- Lower half of a palm-sized quadcopter's glossy body; carries motors, cell and board, and stands on the floor. Datum in mm: floor z = 0, craft's middle x = y = 0, nose +y.
- Motors: upright 6.0 × 12 cans at (±18.5, ±18.5), undersides at z = 1. Two 0.4 leads leave below each and rise on its inner side. Cans need air.
- Cell: 15 × 17 × 6, centre (0, 1.3), underside z = 1.8 on 0.5 tape; tabs 11 wide behind, from z = 3.5. It warms up.
- Board: underside z = 8.7; LEDs at (±9.7, ±11.0); switch knob 1.3 wide at the tail, z = 8, travel ±0.75; charging socket above it, 4.25 wide, from z = 9.5.
- Screws from below: 1.2 × 4, heads 2.3 × 1, at (±12.5, ±13.3), tips at z = 11.9.
- Cover meets it at z = 9.8: waist 22 × 26.2, arm ends R3.2, collars R4.4 round the motors.
- Table fall: 0.1 J down on one motor.
- 200,000 a year.

Motors, cell and board drop in from above, so this is an open tray with a belly for the cell and a foot under each motor. At 200,000 a year I mould it in ABS, with walls of about 0.8 mm.

Each foot grips its can with three thin ribs on a 5.8 mm circle, over 1.5 mm of height. Three ledges hold the can at z = 1. The fourth side stays open for the leads, which turn there and rise in a duct.

Four windows a foot and eight vents a side let air to cans and cell. Their faces lean 3 degrees where core and cavity meet, so the mould needs no slides.

A wall behind the cell, notched for its tabs, and three ribs before it leave 0.2 mm at each end. The belly hangs 0.5 mm clear of the floor, so the feet take the landing.

Screw heads sit in 2.7 mm wells. A keel 1.8 mm wide ties each well to its foot, against the blow on a motor.

CAD program (CadQuery, mm):

```python
"""Lower shell."""

import math
import cadquery as cq

SHAFT_PITCH = 37
HALF = SHAFT_PITCH / 2
ARM = HALF * math.sqrt(2)  # from the middle to a shaft
ARM_ANGLES = (225, 315, 45, 135)  # rear left, rear right, front right, front left
SEAM = 9.8
WALL = 0.8
WAIST_X, WAIST_Y, ARM_END_R = 11, 13.1, 3.2
COLLAR_R = 4.4
COLLAR_BOTTOM = 8.05
SOCKET_GAP_W = 4.7
TRAY_BOTTOM, TRAY_EDGE = 7.2, 1.6
SHUT_OFF = 3  # degrees, where the mould's halves close on each other in vents and windows
BELLY_W, BELLY_L, BELLY_BOTTOM, BELLY_CORNER, BELLY_EDGE = 17.7, 25.8, 0.5, 3.4, 2.4
VENT_COUNT, VENT_PITCH, VENT_W, VENT_TOP = 8, 2.6, 1.5, 5
VENT_INNER = 6.7  # how far from the middle the vents end under the belly
FOOT_R, FOOT_TOP_R, RIB_R, RIB_TOP_R = 3.7, 3.92, 3.95, 4.15
FOOT_EDGE, RIB_W = 1, 2.1
DUCT_R, DUCT_W, DUCT_EDGE = 4.5, 2.8, 1.8
WINDOW_W, WINDOW_TOP, WINDOW_INNER = 1.6, 6, 2.7
LAND = [(2.83, 0.55), (2.94, 0.75), (2.94, WINDOW_W / 2 + 0.1)]
LEDGE_R, LEDGE_W, FOOT_HOLE, LEAD_WAY = 2.2, 1.2, 3.4, 1.2
SWITCH_GAP_W, SWITCH_GAP_BOTTOM = 3.4, 7.25
SCREW_X, SCREW_Y, SCREW_SEAT, SCREW_HOLE = 12.5, 13.3, 7.9, 1.6  # as near to the pods as the motors' leads allow
WELL_D, WELL_RIM_D, WELL_BOTTOM, KEEL_W = 2.7, 4.4, 6.3, 1.8  # a keel ties the rim of each screw's well to the foot
LED_REACH, LED_SIDE, LED_WINDOW = 14.6, 0.9, 1.1
MOTOR_D = 6
MOTOR_Z = 1
FOOT_BORE, GRIP_D = MOTOR_D, MOTOR_D - 0.2  # three ribs are crushed by the can's lower end
GRIP_W, GRIP_L, GUIDE_L, GRIP_SPREAD, SEAT_L = 0.3, 1.5, 6, 112, 2
BOARD_T = 0.8
BOARD_TOP = SEAM - 0.3
BOARD_Z = BOARD_TOP - BOARD_T
CELL_L = 17
CELL_Y = 1.3
TERRACE_W = 11
TERRACE_Z = 1.7
PAD_T = 0.5
BELLY_FLOOR = BELLY_BOTTOM + WALL
CELL_Z = BELLY_FLOOR + PAD_T
CRADLE_T, CRADLE_TOP, CRADLE_GAP, STOP_COUNT, STOP_PITCH = 0.9, 6, 0.2, 3, 3.6  # a wall behind the cell's body, ribs before it


def on_arm(angle, reach, side=0, z=0):
    """A point so far out along an arm, and so far to its left."""
    c, s = math.cos(math.radians(angle)), math.sin(math.radians(angle))
    return cq.Vector(reach * c - side * s, reach * s + side * c, z)


def ring(radius, angles):
    """Places on a circle about z, with x pointing outward."""
    return [cq.Location(on_arm(a, radius), cq.Vector(0, 0, 1), a) for a in angles]


def row(count, pitch):
    """Evenly spaced positions, centred on zero."""
    return [(k - (count - 1) / 2) * pitch for k in range(count)]


def placed(part, places):
    """Copies of a part at all these places."""
    return cq.Workplane(obj=cq.Compound.makeCompound([s.moved(p) for p in places for s in part.solids().vals()]))


PODS = ring(ARM, ARM_ANGLES)  # x points away from the middle
SCREWS = [cq.Location(cq.Vector(sx * SCREW_X, sy * SCREW_Y, 0)) for sx, sy in ((-1, -1), (1, -1), (1, 1), (-1, 1))]
NOSEWARD = (1, -1, 1, -1)  # each arm's middle lies to this side of its diagonal, toward nose or tail


def star(z, waist_x, waist_y, reach, shift, end_r, tip):
    """The outline of body and arms at one height: four hollow sides, tangent to the rounded ends of the arms."""
    centre = on_arm(45, reach, shift)

    def side(waist, out, along):
        turn = 2 * math.atan((out + end_r - waist) / along)
        end = cq.Vector(out + end_r * math.cos(turn), along - end_r * math.sin(turn), 0)
        pull = (end.x - waist) / (0.75 * math.sin(turn))
        inner = end - cq.Vector(math.sin(turn), math.cos(turn), 0) * pull
        return [(end.x, -end.y), (inner.x, -inner.y), (inner.x, inner.y), (end.x, end.y)]

    pair = [side(waist_x, centre.x, centre.y), side(waist_y, centre.y, centre.x)]
    sides = [[on_arm(90 * k, x, y, z) for x, y in points] for k, points in enumerate(pair * 2)]
    edges = []
    for this, following in zip(sides, sides[1:] + sides[:1]):
        a, b = this[3], following[0]
        edges.append(cq.Edge.makeBezier(this))
        edges.append(cq.Edge.makeBezier([a, a + (a - this[2]).normalized() * tip, b + (b - following[1]).normalized() * tip, b]))
    return cq.Wire.assembleEdges(edges)


def plan(z, inset=0):
    """The outline at the seam, so far inside it."""
    end_r = ARM_END_R - inset
    return cq.Face.makeFromWires(star(z, WAIST_X - inset, WAIST_Y - inset, ARM, 0, end_r, 1.25 * end_r))


def turned(points):
    """A solid of revolution about z from (r, z) corners; a third number rounds that corner."""
    profile = cq.Sketch().face(cq.Wire.makePolygon([cq.Vector(p[0], p[1], 0) for p in points], close=True))
    for r, z, radius in (p for p in points if len(p) == 3):
        profile = profile.reset().vertices(cq.NearestToPointSelector((r, z, 0))).fillet(radius)
    return cq.Workplane("XZ").placeSketch(profile).revolve(360, (0, 0, 0), (0, 1, 0))


def drafted(width, length, z0, z1, draft, at=(0, 0)):
    """A block with that footprint at z0, which narrows toward z1."""
    less = 2 * abs(z1 - z0) * math.tan(math.radians(draft))
    return (
        cq.Workplane("XY", origin=(*at, z0))
        .rect(width, length)
        .workplane(offset=z1 - z0)
        .rect(width - less, length - less)
        .loft(ruled=True)
    )


def belly(inset):
    outline = cq.Sketch().rect(BELLY_W - 2 * inset, BELLY_L - 2 * inset).vertices().fillet(BELLY_CORNER - inset)
    return (
        cq.Workplane(cq.Plane((0, 0, BOARD_Z), (1, 0, 0), (0, 0, -1)))
        .placeSketch(outline)
        .extrude(BOARD_Z - BELLY_BOTTOM - inset, taper=SHUT_OFF)
        .faces("<Z")
        .edges()
        .fillet(BELLY_EDGE - inset)
    )


def tray(inset):
    """The underside of body and arms, rounded off toward its flat bottom."""
    edge, bottom = TRAY_EDGE - inset, TRAY_BOTTOM + inset
    block = cq.Solid.extrudeLinear(plan(bottom, inset), cq.Vector(0, 0, SEAM - bottom))
    return cq.Workplane(obj=block).faces("<Z").edges().fillet(edge)


def strip(profile, width):
    """A strip of a turned shape, on the inner side of a foot."""
    return turned(profile).intersect(drafted(6, width, SEAM, -1, 0.7, (-3, 0)))


def shell_outside():
    top = COLLAR_BOTTOM + 0.5
    ribs = (
        drafted(12, RIB_W + 0.1, top, -1, 0.7, (3, 0))
        .union(drafted(RIB_W + 0.1, 12, top, -1, 0.7))
        .intersect(turned([(0, 0.3), (RIB_R, 0.3, FOOT_EDGE), (RIB_TOP_R, top), (0, top)]))
    )
    foot = (
        turned([(0, 0), (FOOT_R, 0, FOOT_EDGE), (FOOT_TOP_R, COLLAR_BOTTOM - 0.4, 0.5), (COLLAR_R - 0.03, COLLAR_BOTTOM + 0.4, 0.8),
                (COLLAR_R, SEAM), (0, SEAM)])
        .union(ribs)
        .union(strip([(0, 0.3), (DUCT_R - 0.1, 0.3, DUCT_EDGE), (DUCT_R, top), (0, top)], DUCT_W))
        .union(drafted(3, KEEL_W, TRAY_BOTTOM + 0.3, WELL_BOTTOM, 2, (-DUCT_R - 1.2, 0)))
    )
    well = turned([(0, WELL_BOTTOM), (WELL_D / 2 + 0.3, WELL_BOTTOM), (WELL_RIM_D / 2, TRAY_BOTTOM - 0.2),
                   (WELL_RIM_D / 2 + 0.02, TRAY_BOTTOM + 0.3), (0, TRAY_BOTTOM + 0.3)])
    return tray(0).union(belly(0)).union(placed(foot, PODS)).union(placed(well, SCREWS))


def window_land():
    """Its edges stand clear of the can, so that no flash lies in the motor's seat; above the window they run on as two fine grooves."""
    def section(z, out):
        half = [(x + out, y + z / 60) for x, y in [(0, LAND[-1][1]), *LAND[::-1]]]
        points = [cq.Vector(x, y, z) for x, y in half] + [cq.Vector(x, -y, z) for x, y in half[::-1]]
        return cq.Wire.makePolygon(points, close=True)

    lean = (WINDOW_TOP - WALL) * math.tan(math.radians(SHUT_OFF))
    return cq.Workplane(obj=cq.Solid.makeLoft([section(WALL, 0), section(WINDOW_TOP, lean), section(SEAM, lean + 0.08)], True))


def cradle():
    """The stops at both ends of the cell's body; its tabs pass through the wall behind it, and touch nothing."""
    end = CELL_L / 2 + CRADLE_GAP
    stops = (
        drafted(BELLY_W + 2, CRADLE_T, BELLY_BOTTOM, CRADLE_TOP, 0.6, (0, CELL_Y - end - CRADLE_T / 2))
        .cut(drafted(TERRACE_W + 0.8, 3, CRADLE_TOP + 0.5, CELL_Z + TERRACE_Z - CRADLE_GAP, 1, (0, CELL_Y - end)))
    )
    for x in row(STOP_COUNT, STOP_PITCH):
        stops = stops.union(drafted(CRADLE_T, 3, BELLY_BOTTOM, CRADLE_TOP, 0.6, (x, CELL_Y + end + 1.5)))
    return stops


def shell_room():
    """What the core forms: the hollow of belly, arms and feet and the notch for switch and plug, less the screw bosses and the cradle."""
    bore, grip_top, guide_top = FOOT_BORE / 2, MOTOR_Z + GRIP_L, MOTOR_Z + GUIDE_L
    rib = (
        cq.Workplane("XZ")
        .polyline([(GRIP_D / 2, 0), (bore + 0.25, 0), (bore + 0.25, guide_top + 1.4), (bore - 0.01, guide_top), (bore - 0.01, grip_top + 0.8),
                   (GRIP_D / 2, grip_top)])
        .close()
        .extrude(GRIP_W / 2, both=True)
    )
    corners = (45, 135, 225, 315)
    way = DUCT_R - WALL  # the duct in which the motor's leads rise
    foot = (
        turned([(0, 0), (FOOT_HOLE / 2, 0), (FOOT_HOLE / 2 + 0.02, WALL), (bore, WALL), (bore, MOTOR_Z + SEAT_L), (bore + 0.03, MOTOR_Z + SEAT_L + 0.1),
                (bore + 0.14, SEAM - 0.8), (bore + 0.5, SEAM), (0, SEAM)])
        .cut(placed(drafted(1, WINDOW_W, WALL, WINDOW_TOP, 0), ring(bore, corners)))
        .union(placed(window_land(), ring(0, corners)))
        .cut(placed(rib, ring(0, (-GRIP_SPREAD, 0, GRIP_SPREAD))))
        .union(strip([(0, 0), (way - 0.65, 0), (way - 0.6, 0.5), (way - 0.08, MOTOR_Z + 0.3), (way, TRAY_BOTTOM + 0.3),
                      (way + 0.5, BOARD_Z - 0.3), (0, BOARD_Z - 0.3)], LEAD_WAY + 0.2))
        # the motor stands on three ledges
        .cut(placed(drafted(1, LEDGE_W, WALL, MOTOR_Z, 2), ring(LEDGE_R + 0.5, (-90, 0, 90))))
    )
    boss = turned([(0, TRAY_BOTTOM), (WELL_D / 2 + 0.6, TRAY_BOTTOM), (WELL_D / 2 + 0.5, BOARD_Z), (0, BOARD_Z)])
    return (
        tray(WALL)
        .union(belly(WALL))
        .cut(cradle())
        .union(placed(foot, PODS))
        .union(drafted(SWITCH_GAP_W + 0.1, 4, SEAM, SWITCH_GAP_BOTTOM, 1, (0, -WAIST_Y)))
        .union(drafted(SOCKET_GAP_W, 4, SEAM, BOARD_TOP - 0.1, 1, (0, -WAIST_Y)))
        .cut(placed(boss, SCREWS))
    )


def shell_openings():
    """What the cavity forms from below: vents, foot windows, screw wells and the LEDs' windows."""
    vents = [cq.Location(cq.Vector(x, y, 0)) for x in row(2, 2 * VENT_INNER + 5) for y in row(VENT_COUNT, VENT_PITCH)]
    windows = [pod * place for pod in PODS for place in ring(WINDOW_INNER + 1.1, (45, 135, 225, 315))]
    well = turned([(0, WELL_BOTTOM - 0.3), (WELL_D / 2 + 0.04, WELL_BOTTOM - 0.3), (WELL_D / 2, SCREW_SEAT), (SCREW_HOLE / 2 + 0.02, SCREW_SEAT),
                   (SCREW_HOLE / 2, BOARD_Z), (0, BOARD_Z)])
    led_bottom = TRAY_BOTTOM - 0.5
    led_top = led_bottom + WALL + 0.6
    led = turned([(0, led_bottom), (LED_WINDOW / 2 + 0.05, led_bottom), (LED_WINDOW / 2, led_top), (0, led_top)])
    leds = [cq.Location(on_arm(a, LED_REACH, way * LED_SIDE)) for a, way in zip(ARM_ANGLES, NOSEWARD)]
    return (
        placed(drafted(5, VENT_W + 0.1, 0, VENT_TOP, 1), vents)
        .union(placed(drafted(2.2, WINDOW_W + 0.1, -0.5, WINDOW_TOP, 0.7), windows))
        .union(placed(well, SCREWS))
        .union(placed(led, leds))
    )


result = shell_outside().cut(shell_room()).cut(shell_openings())
```
